A driverless stacker's side wall, charging side; 150 a year. Positions: x behind load axle / z above floor, mm. Inside, it meets a front wall (x 240–260), floor (z 40–60), bulkhead (x 945–965) and a beam (x 446–486, z 485–585) bringing up to 31 kN along x. The front wall and an outer sill (x 240–565, z 40–215) bring a load wheel's 19 kN. The skirt starts at x 995, the cover at x 997. The lid lies at z 1002, bends down 30° forward of x 360, with holes at x 420, 650 and 880, 10 inside the outer face. A 50 square tube crosses on z 955 at x 945–995. It carries a 30 kg sensor post (M10 at 858/655, 965/655, 858/790, 858/925; cable 915/920), a charger (M6, ±115/±65 about 610/650; cables ±50), an 80 fan (M4, 71.5 square, 560/880) and a stop button (M5, ±27 about 378/945). Weight helps stability.

The wall joins several plates, carries bolted equipment and may be heavy. One flat S235 plate, laser-cut and welded in, does all of this.

I make it 20 mm thick. The post's M10 threads then get two diameters of steel, and M6 threads fit in the top edge with 7 mm left on each side. At about 112 kg the plate is useful ballast. The beam's 31 kN over a 100 × 20 mm strip is only 16 MPa and the wheel's load gives less, so strength doesn't set the thickness.

The outline follows the lid: level at 1002, then down at 30° from x 360, with that corner rounded to 8 mm to stay clear of the lid's bend. A step at the rear top lets the square tube rest on the edge.

Openings are 76 mm for the fan, 36 mm for the stop button and 30 mm for cables. The outline's edges are broken by 0.3 mm for hands. The three cable holes keep sharp rims, which if left bare could chafe the charger's leads down to the copper. So each gets a rubber sleeve, 20 mm long with a 20 mm bore, pushed in from inside before the cables go through.

The post's M10 hole at 965/655 opens half onto the bulkhead's end, where the bulkhead's rear weld would run into the thread. So I have this hole tapped before welding, and that weld left out from z 640 to 670, which keeps it 10 mm from the thread above and below.

The model, in build123d:

```python
"""Charging side wall, lying flat: x is the brief's x, y is its z (the height), and z runs from the outer face at 0 to the inner face at 20."""

import math
from build123d import *

def sin(a):
    return math.sin(math.radians(a))


def cos(a):
    return math.cos(math.radians(a))


def tan(a):
    return math.tan(math.radians(a))


def grid(xs, ys):
    return [(x, y) for x in xs for y in ys]


def both(v):
    return (-v, v)


NEAR = (0, -1, 0)
PITCH = {3: 0.5, 4: 0.7, 5: 0.8, 6: 1, 8: 1.25, 10: 1.5, 12: 1.75, 16: 2, 20: 2.5}
TAP_DRILL = {3: 2.5, 4: 3.3, 5: 4.2, 6: 5, 8: 6.8, 10: 8.5, 12: 10.2, 16: 14, 20: 17.5}
EDGE_BREAK = 0.3  # filed or sanded on the cut edges that a hand meets; small pieces are tumbled instead
GROUND = 40
WALL = 20
FRONT_X, BULKHEAD_X, BODY_END = 240, 945, 995
BODY_TOP, BROW_X, BROW_ANGLE = 1002, 360, 30
BROW_Z = BODY_TOP - (BROW_X - FRONT_X) * tan(BROW_ANGLE)
BEAM_Z = 955
LID_BEND_R = 4
LID_SCREWS = (420, 650, 880)
DOOR_OPENING = (525, 860, 290, 780)
DOOR_SCREWS = grid((501, 884), (253, 533, 813))
STOP_AT = (378, 945)
STOP_HOLE = 36
STOP_SCREWS = 27
FAN_AT, FAN_SCREWS = (560, 880), grid(both(71.5 / 2), both(71.5 / 2))  # far side
CHARGE_AT, CHARGE_SCREWS, CHARGE_PADS = (610, 650), grid(both(115), both(65)), both(50)  # far side
POST_SCREWS, POST_CABLE = [(858, 655), (965, 655), (858, 790), (858, 925)], (915, 920)


def moved(points, at, angle=0):
    return [(at[0] + x * cos(angle) - y * sin(angle), at[1] + x * sin(angle) + y * cos(angle)) for x, y in points]


def outline(*points):
    Polygon(*points, align=None)


def field(x0, x1, y0, y1, r=0, mode=Mode.ADD):
    with Locations(((x0 + x1) / 2, (y0 + y1) / 2)):
        RectangleRounded(x1 - x0, y1 - y0, r, mode=mode) if r else Rectangle(x1 - x0, y1 - y0, mode=mode)


def holes(d, points):
    with Locations(*points):
        Circle(d / 2, mode=Mode.SUBTRACT)


def round_off(sketch, r, *points):
    fillet([sketch.vertices().sort_by_distance((*p, 0))[0] for p in points], r)


def break_edges(plate):
    """Chamfers the outline, the openings and the sharp corners of a flat or bent plate, but no round holes."""
    normals = {}
    for face in plate.faces():
        for edge in face.edges():
            normals.setdefault(edge, []).append(face.normal_at(edge @ 0.5))
    chamfer([edge for edge, n in normals.items() if not edge.is_closed and n[0].dot(n[-1]) < 0.6 and not plate.part.is_inside(edge @ 0.5 + (n[0] - n[-1]) * EDGE_BREAK)], EDGE_BREAK)


def rod(d, start, way, length, mode=Mode.ADD):
    add(Solid.make_cylinder(d / 2, length, Plane(start, z_dir=way)), mode=mode)


def blind_thread(d, depth, at, way, drilled=0):
    """A tapped hole; its drill goes at least three pitches deeper and ends in a point."""
    r, deep = TAP_DRILL[d] / 2, max(drilled, depth + 3 * PITCH[d])
    rod(d, at, way, depth, Mode.SUBTRACT)
    rod(2 * r, at, way, deep, Mode.SUBTRACT)
    add(Solid.make_cone(r, 0, r / tan(59), Plane(Vector(at) + Vector(way) * deep, z_dir=way)), mode=Mode.SUBTRACT)


far = True

with BuildPart() as side:
    with BuildSketch() as flat:
        outline((FRONT_X, GROUND), (BODY_END, GROUND), (BODY_END, BEAM_Z), (BULKHEAD_X, BEAM_Z), (BULKHEAD_X, BODY_TOP), (BROW_X, BODY_TOP), (FRONT_X, BROW_Z))
        round_off(flat, 2 * LID_BEND_R, (BROW_X, BODY_TOP))
        holes(STOP_HOLE, [STOP_AT])
        holes(5, moved(grid(both(STOP_SCREWS), (0,)), STOP_AT))
        if far:  # fan, charging plate and laser post
            holes(76, [FAN_AT])
            holes(4, moved(FAN_SCREWS, FAN_AT))
            holes(6, moved(CHARGE_SCREWS, CHARGE_AT))
            holes(30, [*moved(grid(CHARGE_PADS, (0,)), CHARGE_AT), POST_CABLE])  # each takes a rubber sleeve
            holes(10, POST_SCREWS)  # 965/655 is tapped before welding; the bulkhead's rear weld stops beside it
        else:
            field(*DOOR_OPENING, 25, Mode.SUBTRACT)
            holes(6, DOOR_SCREWS)
    extrude(amount=WALL)
    break_edges(side)
    for x in LID_SCREWS:
        blind_thread(6, 15, (x, BODY_TOP, WALL / 2), NEAR)

result = side.part
```
